We need the knob that turns the height screw of a small machine head. The screw is an M8 threaded rod, and the knob must be fixed to it and also form its upper bearing.

Datum is the top of the aluminium cap that it stands on. The cap is 12 mm thick, with a reamed 12 mm hole. A 1 mm PTFE washer, 12.2 mm bore and 18 mm outside, lies on top. Below the cap, a 15 mm steel washer and an M8 nut close the bearing, and the nut clamps the washer against the knob's lower end. The rod may end anywhere inside the knob. An M8 × 10 socket set screw is available to lock it.

The head weighs up to 60 N, and a weld may push up with 125 N. It is turned by fingers, often dusty. 200 pieces a year.

The knob is both grip and bearing, so I turn it in one piece from brass, which cuts easily. Nickel plating keeps the grip clean. It covers the journal too, so nickel runs in the aluminium hole, which is good enough for a bearing turned slowly by hand.

The journal is 11.94 mm in diameter and 13.2 mm long. Cap and PTFE washer together are 13 mm, so the nut can clamp the washer hard against the journal's end while 0.2 mm of play remains. A 16 mm shoulder rests on the PTFE washer and carries the head's weight.

Above it, the grip is 23 mm across and 7 mm high, raised 3 mm so that fingertips get under its edge.

An M8 thread runs right through. The rod stops 10 mm below the top and the set screw jams down on it. Its socket then takes a hex key for long moves.

The part in CadQuery (millimetres):

```python
"""Height knob. Its shoulder lies on z = 0, the top of the PTFE washer, 1 mm above the cap's top."""

import cadquery as cq

CAP_T = 12
LIFT_D = 8
KNOB_D, KNOB_H = 23, 7
KNOB_NECK, KNOB_NECK_H, KNOB_SEAT = 16, 3, 12
KNOB_PLAY = 0.2
THRUST_WASHER = (12.2, 18, 1)

KNOB_JOURNAL = THRUST_WASHER[2] + CAP_T + KNOB_PLAY
KNOB_TOP = KNOB_NECK_H + KNOB_H
KNOB_PROFILE = [(0, -KNOB_JOURNAL), (KNOB_SEAT / 2 - 0.35, -KNOB_JOURNAL), (KNOB_SEAT / 2 - 0.03, 0.3 - KNOB_JOURNAL), (KNOB_SEAT / 2 - 0.03, 0),
                (KNOB_NECK / 2, 0), (KNOB_NECK / 2, KNOB_NECK_H),
                (KNOB_D / 2 - 0.6, KNOB_NECK_H), (KNOB_D / 2, KNOB_NECK_H + 0.6), (KNOB_D / 2, KNOB_TOP - 0.6), (KNOB_D / 2 - 0.6, KNOB_TOP), (0, KNOB_TOP)]

result = (
    cq.Workplane("XZ")
    .polyline(KNOB_PROFILE)
    .close()
    .revolve(360, (0, 0, 0), (0, 1, 0))
    .faces(">Z")
    .workplane(origin=(0, 0, KNOB_TOP))
    .hole(LIFT_D)
)
```
